- Upright at the left front of a delivery robot's body. It carries a door rail, door belts and two shelves.
- Heights are from its foot; distances run backward from the rail's centre line. It stands on a floor plate, and a top plate lies on it at 711 mm. Both have holes at 20 and 137 mm, 4 mm outboard of the post's inner face.
- Rail on the outer side: 12 mm wide, 695 long, ten M3 screws 75 mm apart from 20 mm up. It must lie straight.
- Shelf screws M4: at 46 and 120 mm, heights 23 and 357; 50 N each.
- Two 8 mm shafts in bushes of 10 mm outside diameter: at 72 and 112 mm, height 317.
- Belt idlers on M4 screws: at 73.6 mm, height 17, and 113.6 mm, height 692; 100 N each.
- Room: 15 mm ahead, 143 behind, 32 outboard of the inner face.
- 3,000 a year.

Everything here hangs on one long face, and the section never changes along 711 mm. That calls for an extrusion in 6063-T6, sawn to length, then drilled and tapped in one jig so that shafts, idlers and rail agree.

The web is 5 mm thick and 154 wide. That is enough to tap M3 and M4 straight into it and to seat the shaft bushes in 10 mm holes, without nuts behind it.

The profile does three more jobs at little machining cost. A rib 2 mm high runs along the front edge of the rail's seat; the rail is pushed against it and lies straight. Two thickened ports take M5 threads, 14 mm deep, at each end for the floor and top plates. A 3 mm flange along the rear edge reaches 31.5 mm out from the inner face and stiffens the web against bending.

Shelf holes are 4.8 mm, wide enough to let a shelf settle before its screws are tightened.

The part in FreeCAD (millimetres):

```python
"""Left door post. Its foot is at z = 0 and its inner face at x = 0, with the outer side toward -x.

y runs backward, and the rail's centre line lies at y = -158. The constants count heights from the ground, 239 below the foot.
"""

import FreeCAD as App
import Part
from FreeCAD import Vector

WIDE = {3: 3.6, 4: 4.8, 5: 5.8, 6: 7}  # ISO 273, coarse
WALL = 3
OPENINGS = (620, 315), (286, 235)  # lower edge, height
BAY_SILL = 7  # keeps the load off the doors
UPPER_BAY, LOWER_BAY = [(z - BAY_SILL, height + BAY_SILL) for z, height in OPENINGS]  # floor, height
FLOOR_T = 3
FLOOR_Z = 236
FLOOR_TOP = FLOOR_Z + FLOOR_T
HEAD_Z = 950
WEB = 5
UPRIGHT_FLANGE = 31.5
PORT_OUT = 4
PORT_W = 10
PORT_D = 4.2
UPRIGHT_L = HEAD_Z - FLOOR_TOP
DOOR_POST, DOOR_POST_PORTS = (-170, -16), (-138, -21)
REAR_UPRIGHT_Y = 160
SHELF_SCREWS_Y = (-112, -38, REAR_UPRIGHT_Y)
SHELF_SCREW_DOWN = 14
SHELVES = (LOWER_BAY[0] - WALL, UPPER_BAY[0] - WALL)
RAIL_Y = -158
RAIL_W = 12
RAIL_PITCH = 25
RAIL_HOLES = 28
RAIL_Z, RAIL_DATUM = 259, (2, 3)  # the rail is pushed against a rib of the post
RAIL_SCREWS_Z = [RAIL_Z + k * RAIL_PITCH for k in range(0, RAIL_HOLES, 3)]
SHAFT_Z, LOWER_SHAFT_Y, UPPER_SHAFT_Y, LOWER_SPAN, UPPER_SPAN = 556, -86, -46, 300, 375
ECCENTRIC_THROW = 1.6
SHAFT_D = 8


def drill(d, places):
    """Cutters for through holes in the web."""
    return [Part.makeCylinder(d / 2, WEB + 2, Vector(1, y, z - FLOOR_TOP), Vector(-1, 0, 0)) for y, z in places]


def shifted(places, at):
    return [(x + at[0], y + at[1]) for x, y in places]


def bar(out, width, y):
    """A full-length bar from the inner face outward, centred on y."""
    return Part.makeBox(out, width, UPRIGHT_L, Vector(-out, y - width / 2, 0))


def upright_profile(span, ports, flanges):
    """A web with screw ports and stiffening flanges on its outer side."""
    web = bar(WEB, span[1] - span[0], sum(span) / 2)
    bars = [bar(PORT_OUT + WEB, PORT_W, y) for y in ports] + [bar(UPRIGHT_FLANGE, 3, y) for y in flanges]
    profile = web.multiFuse(bars).removeSplitter()
    corners = [e for e in profile.Edges if e.BoundBox.ZLength > UPRIGHT_L / 2]
    return profile.makeFillet(1, corners)


def door_post_profile():
    profile = upright_profile(DOOR_POST, DOOR_POST_PORTS, [DOOR_POST[1] - 1.5])
    out, width = RAIL_DATUM
    rib = Part.makeBox(out, width, UPRIGHT_L, Vector(-WEB - out, RAIL_Y - RAIL_W / 2 - width, 0))
    return profile.fuse(rib).removeSplitter()


PORT_THREAD = 14
IDLERS = [(LOWER_SHAFT_Y, SHAFT_Z - LOWER_SPAN), (UPPER_SHAFT_Y, SHAFT_Z + UPPER_SPAN)]
IDLER_SCREWS = shifted(IDLERS, (ECCENTRIC_THROW, 0))
SHAFTS = [(LOWER_SHAFT_Y, SHAFT_Z), (UPPER_SHAFT_Y, SHAFT_Z)]


def upright(profile, ports, holes):
    cutters = []
    for y in ports:
        cutters.append(Part.makeCylinder(PORT_D / 2, UPRIGHT_L, Vector(-PORT_OUT, y, 0)))
        for z in (0, UPRIGHT_L):
            cutters.append(Part.makeCylinder(2.5, 2 * PORT_THREAD, Vector(-PORT_OUT, y, z - PORT_THREAD)))
    for d, places in holes:
        cutters += drill(d, places)
    post = profile
    for cutter in cutters:
        post = post.cut(cutter)
    return post


def door_post():
    shelves = [(y, z - SHELF_SCREW_DOWN) for y in SHELF_SCREWS_Y[:2] for z in SHELVES]
    holes = [(3, [(RAIL_Y, z) for z in RAIL_SCREWS_Z]), (WIDE[4], shelves), (4, IDLER_SCREWS), (SHAFT_D + 2, SHAFTS)]
    return upright(door_post_profile(), DOOR_POST_PORTS, holes)


result = door_post()
Part.show(result)
```
